- An upright shaft that drives a forklift's fork head sideways along two racks, and keeps the head from tipping.
- Datum: the top of the lower bearing, on the axis; z up.
- Bearings, bore 65: z −18 to 0 and z 586 to 604.
- Two pinions, bore 65, pitch radius 60: z 0 to 123 and z 463 to 586. They mesh at z 93 and z 493, and each is driven by two opposite keys, 18 × 11 × 100.
- Gear motor: hollow shaft, bore 45, from z 633 to 741, with a 14 × 9 × 70 key.
- Drive: 420 N m rated.
- Tipping loads the two meshes with 32 kN in opposite directions, and the teeth push both pinions away from the racks with 12 kN.
- Twist of the shaft lets the head lean, so keep it small.
- 200 a year.

The drive torque is the small load here. Tipping bends the shaft at each mesh: 21.2 kN × 0.102 m one way and 12 × 0.102 the other, together 2.5 kN m, or 92 MPa on the full 65 mm that the bearings allow and about 115 across the keyseats. That calls for 42CrMo4.

Between the pinions the diameter grows to 78. This gives each pinion a shoulder and halves the twist: 32 kN × 60 mm over 340 mm lets the teeth give 0.14 mm, where Ø65 would give 0.28. Both shoulders have R2 fillets.

Two keyseats, 7 deep, stand opposite each other under each pinion. One key would press about 200 MPa on its hub; two make it 100.

The seats are 65.03, for a light press fit. Above the upper bearing the shaft drops to 45 for the motor, with one 5.5 deep keyseat, and ends at z 726, inside the hollow shaft.

The part in CadQuery (millimetres):

```python
"""Pinion shaft. z counts from the floor: the brief's datum, the top of the lower bearing, lies at z 477."""

import cadquery as cq

RAIL_GAP = 8
BEAM = (100, 8, 16)
BEAM_Z = (485, 955)
WAY = (140, 55, 16)
WAY_Z = (BEAM_Z[0] + WAY[1], BEAM_Z[1] + BEAM[0] - WAY[1])  # the backs of the lower and the upper track
RACK = (60, 60)
PLATE_T = 25
BRIDGE_Z = (BEAM_Z[0] - RAIL_GAP, BEAM_Z[1] + BEAM[0] + RAIL_GAP)  # between the foot and the top plates
BRIDGE_TOP = BRIDGE_Z[1] + PLATE_T
SHAFT_D = 65
SHAFT_BEARING = (65, 100, 18)
CARTRIDGE_T = 20
PINION_SHAFT_D = 78
SHAFT_FILLET = 2
SEATED = 0.03  # what the bearing and pinion seats are over 65: the top of m6
KEYS = {"pinion": (18, 11, 100), "motor": (14, 9, 70)}  # DIN 6885 A: width, height, length
KEY_SEAT = {14: 5.5, 18: 7}


def key_cutter(kind, d, z):
    """A key's outline, raised from the floor of its seat, on the +x side of a shaft of diameter d."""
    width, _, length = KEYS[kind]
    return cq.Workplane("YZ", origin=(d / 2 - KEY_SEAT[width], 0, z)).slot2D(length, width, 90).extrude(20)


def rims(part, d, *heights):
    """The circular edges of diameter d at the given heights."""
    return part.edges("%CIRCLE").filter(
        lambda edge: abs(2 * edge.radius() - d) < 0.01 and any(abs(edge.Center().z - z) < 0.01 for z in heights)
    )


PINION_L = WAY_Z[0] + RACK[1] - BRIDGE_Z[0]
SHAFT_TOP, SHAFT_END_D = BRIDGE_TOP + CARTRIDGE_T + 95, 45
SHAFT_KEYS = [
    ("pinion", SHAFT_D, BRIDGE_Z[0] + PINION_L / 2),
    ("pinion", SHAFT_D, BRIDGE_Z[1] - PINION_L / 2),
    ("motor", SHAFT_END_D, SHAFT_TOP - 45),
]

(low, high), w, seat = BRIDGE_Z, SHAFT_BEARING[2], SHAFT_D + SEATED
part = (
    cq.Workplane("XZ")
    .polyline([
        (0, low - w),
        (seat / 2, low - w),
        (seat / 2, low + PINION_L),
        (PINION_SHAFT_D / 2, low + PINION_L),
        (PINION_SHAFT_D / 2, high - PINION_L),
        (seat / 2, high - PINION_L),
        (seat / 2, high + w + 2),
        (SHAFT_END_D / 2, high + w + 2),
        (SHAFT_END_D / 2, SHAFT_TOP),
        (0, SHAFT_TOP),
    ])
    .close()
    .revolve(360, (0, 0, 0), (0, 1, 0))
)
part = rims(part, seat, low - w, high + w + 2).chamfer(1)
part = rims(part, SHAFT_END_D, SHAFT_TOP).chamfer(1)
part = rims(part, seat, low + PINION_L, high - PINION_L).fillet(SHAFT_FILLET)

for key in SHAFT_KEYS:
    part = part.cut(key_cutter(*key))
for key in SHAFT_KEYS[:2]:  # each pinion has two keys
    part = part.cut(key_cutter(*key).rotate((0, 0, 0), (0, 0, 1), 180))

result = part
```
